Corner piece for a building system with 10 mm square rods and 8.0 mm holes. One carries the nose of a toy car; two more hold up its tail.

Datum: the foot of a forward-pointing stud (8.025 mm across, 4.9 mm long) on the drive unit; x forward, z up.
- It plugs on that stud and offers a like stud pointing up, with its foot at x 20, z 20, for a rod's hole.
- At z 15 it has a cross hole, into which two 4.9 mm studs enter from both sides. The beams on them are 10 mm high, and their tops must lie level with z 20.
- Under the tail, a peg in this cross hole is the pivot, with about 100 N mm of friction, and a 5 mm peg fills the other end.
- Other models need a diagonal hole half way round the corner.
- 150,000 a year.

Forward at one end and up at the other, 20 mm each way, makes a quarter circle with a 20 mm centre line, in the system's 10 mm square section. The cross hole sits on that line at x 19.4, 5 mm below the stud's foot, so the beams' tops come out level. At 10 mm long it holds both studs with 0.2 mm to spare.

The socket is 5.2 mm deep. Pockets 3.8 mm deep from both sides leave walls of about 1 mm and a 2.4 mm web, so the bend cools without sinks except at the diagonal hole's barrel, which fills nearly half of the pockets. ABS gives stiffness and a steady grip on pegs.

The mould has two plates and three slides. Our slides run only square to each other, so the diagonal hole can't be moulded through. Its outer seat is moulded, the barrel behind it stays solid, and a step drill in a jig cuts the lead-in and a 7.8 mm bore. A reamer then takes the bore to 8.0 mm, as a drill alone strays by more than the 0.025 mm by which pegs grip. The barrel is 9.9 mm thick, over twice what ABS moulds well, so it is likely to sink before drilling; how far, and whether the seat stays usable, is to be tested.

CAD program (build123d, mm):

```python
"""Curved rod. Slides run only square to each other, so the radial hole and its lead-in are drilled.

The origin is the centre of the curve, with x forward and y down; the foot of the drive unit's stud is at (0, 20, 0).
"""

from functools import cache
from math import radians, sqrt, tan
from build123d import *

ROD = 10  # square section of the system's rods
HOLE_D = 8
SEAT_D, SEAT_H = 8.5, 0.4  # recess for a peg's collar at each mouth of a hole
LAND_AT = 2.5  # a rod's hole is drafted this deep, and straight between
LEAD = 0.3  # lead-in of holes and studs
EDGE_R, CORNER_R = 0.3, 0.5  # of the rod's long edges and its corners
GRIP = 0.025  # pegs and studs are this much larger than their holes
PEG_D, PEG_BORE = HOLE_D + GRIP, 5.2
STUD_L = 4.9  # two studs share one hole
SOCKET_L = 5.2
RING_R = 4.95
DRAFT, CURVED_DRAFT = 0.55, 1
SLOPE = tan(radians(DRAFT))
CURVE_R = 20  # centre line of the curved rod
CURVE_WALL, CURVE_POCKET_H = 1.05, 3.8
CURVE_EYE = (sqrt(CURVE_R**2 - (ROD / 2) ** 2), ROD / 2)  # its cross hole, 5 mm from the stud end


def facing(at, way):
    """A place whose z points along way."""
    return Plane(origin=at, z_dir=way).location


def turned(*outline):
    """A body of revolution about z from (radius, z) corners."""
    with BuildPart() as body:
        with BuildSketch(Plane.XZ):
            Polygon(*outline, align=None)
        revolve(axis=Axis.Z)
    return body.part


def mouth(land_at=LAND_AT):
    """Corners of a peg hole from z = 0 to the land that grips: the collar's seat, a lead-in and the draft."""
    r, start = HOLE_D / 2, SEAT_H + LEAD
    return [(SEAT_D / 2 + 0.02, 0), (SEAT_D / 2, SEAT_H), (r + 0.1, SEAT_H), *([(r + (land_at - start) * SLOPE, start)] if land_at > start else []), (r, land_at)]


@cache
def peg_hole(length=ROD, land_at=LAND_AT):
    """The system's one hole, about z = 0: a plain bore with a seat at each mouth."""
    half, side = length / 2, mouth(land_at)
    return turned((0, half), *[(r, half - z) for r, z in side], *[(r, z - half) for r, z in side[::-1]], (0, -half))


@cache
def socket(depth):
    """A blind peg hole that runs from z = 0 along +z."""
    r, waist = HOLE_D / 2, STUD_L - LEAD
    return turned((0, 0), *mouth(), (r, waist), (r - SLOPE * (depth - waist) - LEAD, depth), (0, depth))


@cache
def stud():
    """A plain hollow peg moulded on a face at z = 0."""
    r, bore = PEG_D / 2, PEG_BORE / 2
    return turned((0, -LEAD), (r, -LEAD), (r, STUD_L - 2 * LEAD), (r - LEAD, STUD_L), (bore + 0.1, STUD_L), (bore, 0.2), (0, 0.2))


def sunk(sketch, thickness, depth, draft=DRAFT):
    """Drafted pockets, sunk into the top and the bottom face alike."""
    with BuildPart() as pockets:
        with BuildSketch(Plane.XY.offset(-thickness / 2)):
            add(sketch)
        extrude(amount=depth, taper=draft)
        mirror(about=Plane.XY)
    return pockets.part


CURVE_MIDDLE = facing((CURVE_R * sqrt(0.5), CURVE_R * sqrt(0.5), 0), (1, 1, 0))
CURVE_SOCKET = facing((0, CURVE_R, 0), (1, 0, 0))
CURVE_STUD = facing((CURVE_R, 0, 0), (0, -1, 0))


def radial_seat(length):
    """The collar's seat in the outer mouth of the radial hole; its wall runs along x, with the slide that forms it."""
    with BuildPart() as seat:
        with BuildSketch(CURVE_MIDDLE * Pos(0, 0, ROD / 2 - SEAT_H)):
            Circle(SEAT_D / 2 + 0.1)
        extrude(amount=length, dir=(1, 0, 0))
    return seat.part


def curved_body():
    """A quarter circle: a stud and a cross hole at one end, a barrel half way, a socket at the other end."""
    outer, inner = CURVE_R + ROD / 2, CURVE_R - ROD / 2
    with BuildSketch() as bays:
        Circle(outer - CURVE_WALL)
        Circle(inner + CURVE_WALL, mode=Mode.SUBTRACT)
        with Locations((SOCKET_L + CURVE_WALL, CURVE_EYE[1] + 1)):
            Rectangle(outer, outer, align=Align.MIN, mode=Mode.INTERSECT)
        with Locations(CURVE_EYE):
            Circle(RING_R, mode=Mode.SUBTRACT)
    with BuildPart() as rod:
        with BuildSketch() as plan:
            Circle(outer)
            Circle(inner, mode=Mode.SUBTRACT)
            Rectangle(outer, outer, align=Align.MIN, mode=Mode.INTERSECT)
            fillet(plan.vertices(), CORNER_R)
        extrude(amount=ROD / 2, taper=CURVED_DRAFT)
        fillet(rod.faces().sort_by(Axis.Z)[-1].edges(), EDGE_R)
        mirror(about=Plane.XY)
        with Locations(CURVE_SOCKET):
            add(turned((0, SEAT_H + LEAD), (RING_R + 0.03, SEAT_H + LEAD), (RING_R + 0.03, SOCKET_L), (HOLE_D / 2, SOCKET_L + CURVE_WALL), (0, SOCKET_L + CURVE_WALL)))  # the socket's wall
        add(sunk(bays.sketch, ROD, CURVE_POCKET_H, CURVED_DRAFT), mode=Mode.SUBTRACT)
        with Locations(CURVE_MIDDLE * Pos(0, 0, -0.4)):
            Cylinder(RING_R, ROD - 1.3 * CURVE_WALL)
        with Locations(CURVE_STUD):
            add(stud())
        with Locations(CURVE_EYE):
            add(peg_hole(), mode=Mode.SUBTRACT)
        with Locations(CURVE_SOCKET):
            add(socket(SOCKET_L), mode=Mode.SUBTRACT)
        add(radial_seat(ROD), mode=Mode.SUBTRACT)
    return rod.part


r, floor = HOLE_D / 2, ROD / 2 - SEAT_H
with BuildPart() as rod:
    add(curved_body())
    with Locations(CURVE_MIDDLE):
        add(turned((0, floor), (r + LEAD / 2, floor), (r, floor - LEAD / 2), (r, -ROD), (0, -ROD)), mode=Mode.SUBTRACT)

result = rod.part
```
